Please design the support that holds a fixed wheel axle on the robot's floor plate. There are two per robot, 1,200 a year.

Datum: plate surface, below the axle's centre line. The axle is 17 mm in diameter and lies 37.5 mm up. It has two level flats, 14 mm apart, with 36.9 mm of their length free for you. The wheel's centre is 58 mm from the middle of that length. It can carry 560 N, and its motor twists the axle with 10 N m.

Two 6 mm dowels stand 8 mm out of the plate, 17 mm to each side of the axle line. A flat steel cap closes the support from above. It has four M6 threads, 17 mm to each side and 11 mm either way along the axle, for screws that come up through the plate. A fitter must be able to take the wheel out with the support left in place.

The axle lies in an open-topped slot, 17.1 mm wide, so loosening the cap is enough to free it. The slot's floor is 30.5 mm up and meets the lower flat. The block is 44 mm high, which leaves the upper flat 0.5 mm proud: the cap squeezes the axle and not the block.

Four M6 screws at 4 N m give about 3.3 kN each. The wheel's load asks 560 × 58 / 22 + 280 = 1,760 N of the outer pair, or 880 N a screw. Against twist, 13 kN on a flat 9.6 mm wide holds about 60 N m before it lifts.

6061 bar, 50.8 mm wide, sawn to 36 mm and milled from above and below, needs no casting tool. About 5 mm of metal stays on both sides of each screw hole. One dowel sits in a reamed hole and fixes the position. The other sits in a slot, 7 x 6.04 mm, and fixes only the direction, so small errors in pitch do not jam.

The model, in FreeCAD:

```python
"""Axle block. Stands on z = 0. The axle's upper flat stands a little proud, so that the cap squeezes it."""

import FreeCAD as App
import Part
from FreeCAD import Vector

FLOOR_Z = 45
WHEEL_R = 82.5
AXLE_D = 17
AXLE_FLATS = 14
BLOCK_X = 50.8
BLOCK_H = 44
BLOCK_L = 36
DOWEL_D, BLOCK_DOWELS = 6, [(-17, 0), (17, 0)]
DOWEL_DEEP, DOWEL_SLOT = 9, (7, DOWEL_D + 0.04)  # one dowel places the block; the other, in a slot, only sets its direction
CLAMP_HOLES = [(x, y) for x, _ in BLOCK_DOWELS for y in (-11, 11)]  # screws from below, 4 N m; with them out and its leads unplugged, the wheel draws out sideways
CLEAR = {3: 3.4, 4: 4.5, 5: 5.5, 6: 6.6}


def slot(x, y, length, width, depth):
    """A round-ended slot along x, centred on (x, y), from z = 0 up."""
    r = width / 2
    a = length / 2 - r
    wire = Part.Wire([
        Part.LineSegment(Vector(x - a, y - r, 0), Vector(x + a, y - r, 0)).toShape(),
        Part.Arc(Vector(x + a, y - r, 0), Vector(x + a + r, y, 0), Vector(x + a, y + r, 0)).toShape(),
        Part.LineSegment(Vector(x + a, y + r, 0), Vector(x - a, y + r, 0)).toShape(),
        Part.Arc(Vector(x - a, y + r, 0), Vector(x - a - r, y, 0), Vector(x - a, y - r, 0)).toShape(),
    ])
    return Part.Face(wire).extrude(Vector(0, 0, depth))


holder = Part.makeBox(BLOCK_X, BLOCK_L, BLOCK_H, Vector(-BLOCK_X / 2, -BLOCK_L / 2, 0))

half, floor = AXLE_D / 2 + 0.05, WHEEL_R - AXLE_FLATS / 2 - FLOOR_Z
side = [(half, floor), (half, BLOCK_H - 0.5), (half + 0.5, BLOCK_H)]
outline = side + [(-x, z) for x, z in side[::-1]]
profile = Part.makePolygon([Vector(x, -BLOCK_L, z) for x, z in outline + outline[:1]])
holder = holder.cut(Part.Face(profile).extrude(Vector(0, 2 * BLOCK_L, 0)))

for x, y in CLAMP_HOLES:
    holder = holder.cut(Part.makeCylinder(CLEAR[6] / 2, BLOCK_H, Vector(x, y, 0)))
for x, y in BLOCK_DOWELS:
    holder = holder.cut(Part.makeCylinder((DOWEL_D - 0.2) / 2, DOWEL_DEEP + 1, Vector(x, y, 0)))

holder = holder.cut(Part.makeCylinder((DOWEL_D + 0.02) / 2, DOWEL_DEEP, Vector(*BLOCK_DOWELS[0], 0)))  # reamed
holder = holder.cut(slot(*BLOCK_DOWELS[1], *DOWEL_SLOT, DOWEL_DEEP))

result = holder
Part.show(result)
```
